A tread for the driven wheel of an indoor lifting robot; 2,000 a year.

- It sits on an iron hub whose rim is 144 mm in diameter and 38 mm wide, with edges broken by 0.5 mm. The rim is 8 mm thick, but only 2.6 mm in the last 3 mm at its outer face, and may be machined to suit the tread.
- The axle stands 80 mm above the floor.
- A wheel arch surrounds it at 88 mm from the axle's middle position; the axle moves up and down by 5 mm.
- Load on the wheel: 1.1 kN with a full payload at rest, about 1.5 kN in hard braking.
- Torque: 18 N m lasting, 50 N m peak, both ways, at up to 200 rpm.
- The robot often turns on the spot under full load, which drags the tread sideways.
- The floor is smooth, dry and clean, and must not be marked.

An axle at 80 mm over a 144 mm rim leaves 8 mm for the tread. I mould it in TPU straight round the hub, so there is no fit to press and no seam.

The bond should not have to hold alone, so the tread also locks into the rim. Two rings, 4 wide and 1.5 deep, hold it sideways when the robot turns on the spot. Between them, twelve pegs of 6 mm diameter, 3 deep, carry the torque. At the 50 N m peak the rim sees 50 / 0.072 = 694 N. Over twelve pegs of 28 mm² that is 2 MPa of shear, even with no bond.

The running face is crowned by 1 mm on the radius, 160 mm at the middle and 158 towards the edges, so the wheel pivots on a narrow patch and scrubs less. Its edges are rounded by 2.5 mm. At the top of the axle's travel 3 mm remain to the arch.

The part in CadQuery (millimetres):

```python
"""Tyre."""

import math
import cadquery as cq

EDGE_BREAK = 0.5  # on the hub rim's edges, which the tread covers
WHEEL_D = 160
WHEEL_W = 38
TREAD = 8


def tan(degrees):
    return math.tan(math.radians(degrees))


HUB_R = WHEEL_D / 2 - TREAD
HUB_RIM = [(HUB_R - EDGE_BREAK, 0), (HUB_R, EDGE_BREAK), (HUB_R, WHEEL_W - EDGE_BREAK), (HUB_R - EDGE_BREAK, WHEEL_W)]
TYRE_GROOVES, TYRE_GROOVE, TYRE_PEGS, TYRE_PEG = (8, WHEEL_W - 12), (4, 1.5), 12, (6, 3)  # widths and depths


def tyre_keys():
    """The tread flows into two grooves of the rim, which hold it sideways, and into a row of holes, which drive it.."""
    (w, depth), (d, length) = TYRE_GROOVE, TYRE_PEG
    grooves = [
        cq.Workplane("XY", origin=(0, 0, z)).circle(HUB_R + 1).circle(HUB_R - depth).extrude(w)
        for z in TYRE_GROOVES
    ]
    peg = (
        cq.Workplane("XY", origin=(0, 0, WHEEL_W / 2))
        .polyline([
            (HUB_R + 1, 0),
            (HUB_R + 1, d / 2),
            (HUB_R - length, d / 2),
            (HUB_R - length - d / 2 / tan(59), 0),
        ])
        .close()
        .revolve(360, (0, 0, 0), (1, 0, 0))
    )
    return grooves + [peg.rotate((0, 0, 0), (0, 0, 1), 360 * k / TYRE_PEGS) for k in range(TYRE_PEGS)]


# crowned, so that it scrubs less when the robot turns on the spot
outline = [(WHEEL_D / 2 - 1, WHEEL_W), *HUB_RIM[::-1], (WHEEL_D / 2 - 1, 0)]
section = cq.Sketch()
for start, end in zip(outline, outline[1:]):
    section = section.segment(start, end)
section = (
    section.arc((WHEEL_D / 2 - 1, 0), (WHEEL_D / 2, WHEEL_W / 2), (WHEEL_D / 2 - 1, WHEEL_W))
    .assemble()
    .vertices(">X")
    .fillet(2.5)
    .reset()
)

tyre = cq.Workplane("XZ").placeSketch(section).revolve(360, (0, 0, 0), (0, 1, 0))
for key in tyre_keys():
    tyre = tyre.union(key)

result = tyre
```
